A robot pushes a pump piston down an upright guide into a rubber ring, then lifts both out. This piece stands over the ring's seat and carries the guide tube. One is required.

Measured from the guide's axis and the underside of the channel below:

- Channel 40 mm wide and 25 mm high. The ring, 24 mm across (24.5 at most), lies in a groove in its top and may sit 0.3 mm off the axis.
- M6 threads in the channel's front, 15 mm to each side of the axis and 12.5 mm up, for screws 25 mm long that need at least 12 mm of thread.
- Guide tube 32.1 mm outside, 25.5 mm inside, its mouth 173 mm up.
- The ring must enter the guide from below without catching.
- A hand may push the mouth sideways with 100 N.

The ring's way up comes first. The 25.5 mm bore starts with a funnel 1 mm wider all round, at 30 degrees to the axis, so a ring 0.3 mm off centre slides in without meeting an edge.

The block sits on the channel as a saddle. Its slot is 40.6 mm wide, and two M6 screws pull the 12 mm front leg against the channel, with 13 mm of thread each. A 100 N push at the mouth loads each screw with at most 1.5 kN, about 34 MPa under its head.

It is 65 mm high at the top, which leaves 108 mm of tube free. As a plain tube that leans about 0.5 mm under the push; from a block 39 mm high it would lean nearly twice as far. The socket is 32 mm across and 15 mm deep, for a light press fit. A slanted notch cuts through its end wall.

One piece, milled from acetal in three set-ups.

The part in OpenSCAD (millimetres):

```openscad
// Receiver block.

$fn = 96;
eps = 0.01;

CLEAR_6 = 6.6;  // ISO 273 medium
LEAD_IN = 1;
EDGE = 0.5;
CHANNEL_W = 40;
CHANNEL_H = 25;
SIDE_SCREW_Z = 12.5;
SIDE_SCREW_PITCH = 30;
SADDLE_PLAY = 0.6;  // behind the channel: the block's front leg bears on it
REC_BLOCK_L = 42;
REC_BLOCK_W = 64;
REC_BLOCK_LOW = 6;
REC_BLOCK_TOP = 65;
REC_D = 32;
REC_BORE = 25.5;
FUNNEL_W = 1;  // leads the gasket up into the bore
FUNNEL_ANGLE = 30;
REC_SOCKET = 15;
NOTCH_X = 18.5;
NOTCH_W = 4;
NOTCH_L = 14;
NOTCH_ANGLE = -40;
NOTCH_DEPTH = 6;

RECEIVER_SCREWS = [-SIDE_SCREW_PITCH / 2, SIDE_SCREW_PITCH / 2];

// A tube's socket and the bore below it, each with its lead-in.
module socket(top, socket_d, depth, bore) {
    outer = socket_d / 2;
    inner = bore / 2;
    floor_z = top - depth;
    rotate_extrude()
        polygon([
            [0, top + eps],
            [outer + EDGE, top + eps],
            [outer + EDGE, top],
            [outer, top - EDGE],
            [outer, floor_z],
            [inner + EDGE, floor_z],
            [inner, floor_z - EDGE],
            [inner, CHANNEL_H + FUNNEL_W / tan(FUNNEL_ANGLE)],
            [inner + FUNNEL_W, CHANNEL_H],
            [inner + FUNNEL_W, CHANNEL_H - eps],
            [0, CHANNEL_H - eps]
        ]);
}

// The slot by which a block sits on the channel, with a lead-in on each leg.
module saddle(low, length) {
    front = -CHANNEL_W / 2;
    back = CHANNEL_W / 2 + SADDLE_PLAY;
    rotate([90, 0, 90])
        linear_extrude(length + 2 * eps, center = true)
            polygon([
                [front - LEAD_IN, low - eps],
                [front - LEAD_IN, low],
                [front, low + LEAD_IN],
                [front, CHANNEL_H],
                [back, CHANNEL_H],
                [back, low + LEAD_IN],
                [back + LEAD_IN, low],
                [back + LEAD_IN, low - eps]
            ]);
}

// A block with its top edges chamfered.
module body() {
    height = REC_BLOCK_TOP - REC_BLOCK_LOW;
    translate([0, 0, REC_BLOCK_LOW])
        hull() {
            linear_extrude(height - EDGE)
                square([REC_BLOCK_L, REC_BLOCK_W], center = true);
            linear_extrude(height)
                square([REC_BLOCK_L - 2 * EDGE, REC_BLOCK_W - 2 * EDGE], center = true);
        }
}

difference() {
    body();
    saddle(REC_BLOCK_LOW, REC_BLOCK_L);
    socket(REC_BLOCK_TOP, REC_D, REC_SOCKET, REC_BORE);

    // slanted notch through the socket's end wall
    translate([NOTCH_X, 0, REC_BLOCK_TOP - NOTCH_DEPTH])
        rotate([0, 0, NOTCH_ANGLE])
            linear_extrude(NOTCH_DEPTH + eps)
                hull()
                    for (x = [-NOTCH_L / 2, NOTCH_L / 2])
                        translate([x, 0])
                            circle(d = NOTCH_W);

    for (x = RECEIVER_SCREWS)
        translate([x, 0, SIDE_SCREW_Z])
            rotate([90, 0, 0])
                cylinder(d = CLEAR_6, h = REC_BLOCK_W / 2 + eps);
}
```
